- A fixed screw on which the small knob of a lens clamp runs to push the jaw shut.
- Datum: the outer face of the clamp body. Its M6 hole is threaded 11.5 mm deep; the 5 mm drill hole goes on to 13.5 mm and ends in a 140 degree point.
- Outward come the jaw with a 6.6 mm hole, a washer with a 6.2 mm bore, and the knob, whose M6 thread lies from 7 to 21 mm when the clamp grips.
- The knob may back out 5 mm and must then be stopped for good. Beyond its thread it has an 8.5 mm bore, closed by a cap at 33 mm. The cap comes 1.5 mm nearer on narrow plates, and has a 5 mm hole for a hex key.
- Pull: 1,400 N. A hand puts up to 1.5 N m on the knob, also against the stop, and that may not unscrew the part.
- Rain and dust; 1,500 a year.

The danger is that the knob, turned hard against its stop, takes the stud out with it. The inner end is therefore a dog point with a 140 degree tip that seats on the bottom of the drilled hole. Tightened with 3 N m, twice the hand's torque, and held by threadlocker, it stays put without needing a flange outside.

The stop is a head 8 mm across, which fits the knob's 8.5 mm bore. Its underside is 26 mm from the body, 5 mm past the knob's thread. At 5 mm thick it still clears the cap by 0.5 mm on the narrowest plate. A 4 mm hex socket in it takes the key.

The M6 section sees 1,400 / 20.1 = 70 MPa. Stainless 420 bar, bought quenched and tempered, also stands the wear of the thread. The point is turned first, then shank and thread on the centre, and the socket is broached last. A 2 mm relief lets the thread run out under the head.

The model, in FreeCAD:

```python
"""Stud. z = 0 under the head, which stops the knob. The dog point is tightened on the bottom of the body's hole, with 3 N m and threadlocker."""

from math import cos, radians, sin, tan
import FreeCAD as App
import Part
from FreeCAD import Vector

PITCH = {3: 0.5, 4: 0.7, 5: 0.8, 6: 1, 8: 1.25}
EDGE = 0.4
THREAD_LEAD = 0.8
POINT_SLOPE = tan(radians(20))  # of a 140 degree drill
CLAMP_X = 25.5
BODY_X = 20
STUD_M = 6
STUD_IN = 10
STROKE = 5
STUD_HEAD_D, STUD_HEAD_T, STUD_KEY, STUD_SOCKET, DOG_D, RELIEF_W = 8, 5, 4, 2.5, 4.6, 2
STEM_THREAD_L = 14
JAW_WASHER_T = 1.5
STUD_DEPTH = STUD_IN + 1.5 * PITCH[STUD_M]
DOG_L = STUD_DEPTH + 2 * PITCH[STUD_M] + (STUD_M - PITCH[STUD_M]) / 2 * POINT_SLOPE - STUD_IN
STEM_X = CLAMP_X + JAW_WASHER_T
STUD_END = STEM_X + STEM_THREAD_L + STROKE
STUD_L = STUD_END - BODY_X + STUD_IN + DOG_L


def turned(points):
    """A solid of revolution about z, from the (radius, z) points of its half section."""
    outline = Part.makePolygon([Vector(r, 0, z) for r, z in points + points[:1]])
    return Part.Face(outline).revolve(Vector(0, 0, 0), Vector(0, 0, 1), 360)


def drilled(d, depth):
    """A blind hole from z = 0 downward, with the point of a 140 degree drill."""
    return turned([(0, 0), (d / 2, 0), (d / 2, -depth), (0, -depth - d / 2 * POINT_SLOPE)])


blank = turned([
    (0, -STUD_L),
    (DOG_D / 2, DOG_D / 2 * POINT_SLOPE - STUD_L),
    (DOG_D / 2, DOG_L - STUD_L),
    (STUD_M / 2, DOG_L - STUD_L + THREAD_LEAD),
    (STUD_M / 2, -RELIEF_W),
    (DOG_D / 2, -RELIEF_W),
    (DOG_D / 2, 0),
    (STUD_HEAD_D / 2, 0),
    (STUD_HEAD_D / 2, STUD_HEAD_T - EDGE),
    (STUD_HEAD_D / 2 - EDGE, STUD_HEAD_T),
    (0, STUD_HEAD_T),
])
socket_r = STUD_KEY / cos(radians(30)) / 2
corners = [
    Vector(socket_r * cos(radians(60 * i)), socket_r * sin(radians(60 * i)), STUD_HEAD_T)
    for i in range(6)
]
socket = Part.Face(Part.makePolygon(corners + corners[:1])).extrude(Vector(0, 0, -STUD_SOCKET))
stud = blank.cut(socket).cut(
    drilled(STUD_KEY, STUD_SOCKET + 0.5).translated(Vector(0, 0, STUD_HEAD_T))
)

result = stud
Part.show(result)
```
